This housing keeps motor, battery and board dry in a pool vacuum at 2 m depth. Measure x from its front face, along its axis.

A bulkhead plugs the front with a 57 × 2 mm O-ring between x = 2 and 5, on a 57.4 mm seat. Its four 2.9 mm screws lie at y = ±29.5, z = ±17, and a 3 mm dowel at y = 34. A shell wall with a 62.4 mm opening grips the housing between x = 10.4 and 11.6 and must stop its 0.55 kg in a fall on the nose. Those x hold at y = 0: for draft, the wall thickens toward both sides by 0.6° a face, which makes 0.35 mm a face at y = ±33.5. Shell screws enter both sides at x = 62.3, z = -21, 30.5 mm from the middle.

A push button sits at x = 90.3 on the -y side. Its rubber rim is 22.2 mm across and 2 mm thick, under a welded ring. A welded cap closes the rear at x = 188.8; its socket, 59.8 mm wide and 2.6 mm deep, slips over the housing's end and has a 3 mm wide key on the +y side. The electronics tray needs 55.8 mm at x = 77 and 54 mm at x = 173. Sun and chlorine; 50,000 a year.

Water at 2 m stresses a 2.2 mm wall by only 0.02 × 31 / 2.2 = 0.3 MPa, so sealing and moulding set the shape. ASA stands sunlight and welds to the end cap and button ring.

The O-ring's bore is 60.6 mm, which squeezes the ring by a fifth. A 20° lead-in, 2 mm long, opens to 62 mm, wider than the 61.4 mm ring, so the edge can't shave it. Behind the seal the bore narrows by 0.55° for draft, and the wall grows to 3.8 mm toward the rear.

Ears outside the seal take screws and dowel, so none of their holes enters the dry space. A 67 mm collar sits 0.1 mm behind the shell's wall and bears on it in a fall. Lugs on both sides take the shell's screws in blind holes.

The button's boss leaves 1.6 mm for the 2 mm rim, another squeeze of a fifth. The mould has two halves along Y and a core from each end.

The model, in CadQuery:

```python
"""Pod tube. X runs along its axis, with the front face at x = 176.2, where the brief has 0; the near side is -Y."""

import math
import cadquery as cq

RIB_DRAFT = 0.6
PILOT = 2.4
BOSS = 6.2
POCKET_X = 238.5
POCKET_Z = -21
LUG_Y = 30.5
CRADLE_X = 186.6
CRADLE_T = 1.2
BULKHEAD_X = 174
BULKHEAD_T = 2.2
FLANGE_D = 64.4
DOWEL_D = 3
DOWEL_Y = 34
EAR_Y, EAR_Z, EAR_D, EAR_END = 29.5, 17, 6.2, 186
ORING_CORD = 2
GLAND_L = 3
LEAD_IN, LEAD_IN_L, PLUG_PLAY = 20, 2, 0.1  # the tube's mouth is wider than the O-ring
POD_D = 62
POD_WALL = 2.2
POD_SEAM = 365
POD_STEP = 2.5
POD_FRONT, POD_CORES_MEET, BORE_DRAFT = BULKHEAD_X + BULKHEAD_T, 350, 0.55
POD_COLLAR_X, POD_COLLAR_D, POD_COLLAR_T, CAP_KEY_W = CRADLE_X + CRADLE_T + 0.1, 67, 2.2, 3  # the collar bears on the shell's cradle in a fall on the nose
BUTTON_X = 266.5
BUTTON_SEAT = 31.5
BUTTON_BOSS_D = 26
BUTTON_BOSS_TOP = 33.1


def tan(degrees):
    return math.tan(math.radians(degrees))


def flipped(corners):
    """The other half of a symmetric outline."""
    return [(u, -v) for u, v in corners[::-1]]


def four(u, v):
    return [(u, v), (-u, v), (-u, -v), (u, -v)]


def pilot(point, direction, depth, mouth=PILOT):
    """A cored hole that runs from point in direction, and narrows by its pin's draft."""
    return cq.Solid.makeCone(mouth / 2, mouth / 2 - depth * tan(RIB_DRAFT), depth, cq.Vector(*point), cq.Vector(*direction))


BORE_R = POD_D / 2 - POD_WALL
PLUG_R = BORE_R - PLUG_PLAY
GLAND_R = PLUG_R + 0.8 * ORING_CORD  # the O-ring is squeezed by a fifth
GLAND_X = POD_FRONT + LEAD_IN_L  # a step of the plug keeps it behind the lead-in
EARS = [*four(EAR_Y, EAR_Z), (DOWEL_Y, 0)]


def bore_at(x):
    """The pod's bore narrows from the gland to the electronics tray's far end."""
    return BORE_R - (x - GLAND_X - GLAND_L) * tan(BORE_DRAFT)


POD_BORE = [(POD_FRONT, GLAND_R + LEAD_IN_L * tan(LEAD_IN)), (GLAND_X, GLAND_R), (GLAND_X + GLAND_L, GLAND_R), (GLAND_X + GLAND_L, BORE_R),
            (POD_CORES_MEET, bore_at(POD_CORES_MEET)), (POD_CORES_MEET + 4, BORE_R - 0.2), (POD_SEAM + POD_STEP, BORE_R)]

r, flange, lip = POD_D / 2, FLANGE_D / 2, POD_D / 2 - 1.15
tube = (
    cq.Workplane("XY")
    .polyline([*POD_BORE, (POD_SEAM + POD_STEP, lip - 0.3), (POD_SEAM + POD_STEP - 0.5, lip), (POD_SEAM, lip), (POD_SEAM, r), (EAR_END, r), (EAR_END, flange + 0.1), (POD_FRONT, flange)])
    .close()
    .revolve(360, (0, 0, 0), (1, 0, 0))
)

# notch for the end cap's key
tube = tube.cut(cq.Workplane("XY", origin=(POD_SEAM + POD_STEP, lip, 0)).box(2 * POD_STEP, 4, CAP_KEY_W + 0.2))

# the collar follows the draft of the shell's cradle
front, edge, lean = POD_COLLAR_X, POD_COLLAR_D / 2 + 1, (POD_COLLAR_D / 2 + 1) * tan(RIB_DRAFT)
half = [(front + POD_COLLAR_T - lean, edge), (front + lean, edge)]
ring = cq.Workplane("YZ", origin=(front - 1, 0, 0)).circle(POD_COLLAR_D / 2).circle(r - 1).extrude(POD_COLLAR_T + 2)
collar = (
    cq.Workplane("XY")
    .polyline([(front, 0), *flipped(half), (front + POD_COLLAR_T, 0), *half])
    .close()
    .extrude(edge, both=True)
    .intersect(ring)
)
tube = tube.union(collar)

# ears for the bulkhead's screws and dowel
for y, z in EARS:
    tube = tube.union(cq.Workplane(obj=cq.Solid.makeCone(EAR_D / 2, EAR_D / 2 + 0.1, EAR_END - POD_FRONT, cq.Vector(POD_FRONT, y, z), cq.Vector(1, 0, 0))))
for y, z in four(EAR_Y, EAR_Z):
    tube = tube.cut(cq.Workplane(obj=pilot((POD_FRONT, y, z), (1, 0, 0), EAR_END - POD_FRONT)))
tube = tube.cut(cq.Workplane(obj=pilot((POD_FRONT, DOWEL_Y, 0), (1, 0, 0), EAR_END - POD_FRONT, DOWEL_D + 0.05)))

# Lugs for the shell's screws, and the button's boss
core = cq.Workplane("YZ", origin=(BUTTON_X, 0, 0)).circle(r - 1).extrude(50, both=True)
lug = cq.Workplane("XZ", origin=(POCKET_X, 0, POCKET_Z)).circle(BOSS / 2 + 0.2).extrude(LUG_Y, taper=RIB_DRAFT).cut(core)
boss = (
    cq.Workplane("XZ", origin=(BUTTON_X, -20, 0))
    .circle(BUTTON_BOSS_D / 2 + 0.1)
    .extrude(BUTTON_BOSS_TOP - 20, taper=RIB_DRAFT)
    .cut(core)
)
tube = tube.union(lug).union(lug.mirror("XZ")).union(boss)
for side in (1, -1):
    tube = tube.cut(cq.Workplane(obj=pilot((POCKET_X, side * LUG_Y, POCKET_Z), (0, -side, 0), 8.3)))
tube = tube.cut(
    cq.Workplane("XZ", origin=(BUTTON_X, -BUTTON_SEAT, 0))
    .circle(BUTTON_BOSS_D / 2 - 1.4)
    .extrude(2 * (BUTTON_BOSS_TOP - BUTTON_SEAT))
)
tube = tube.cut(cq.Workplane(obj=cq.Solid.makeCone(8.6, 8.8, 10, cq.Vector(BUTTON_X, -24, 0), cq.Vector(0, -1, 0))))

result = tube
```
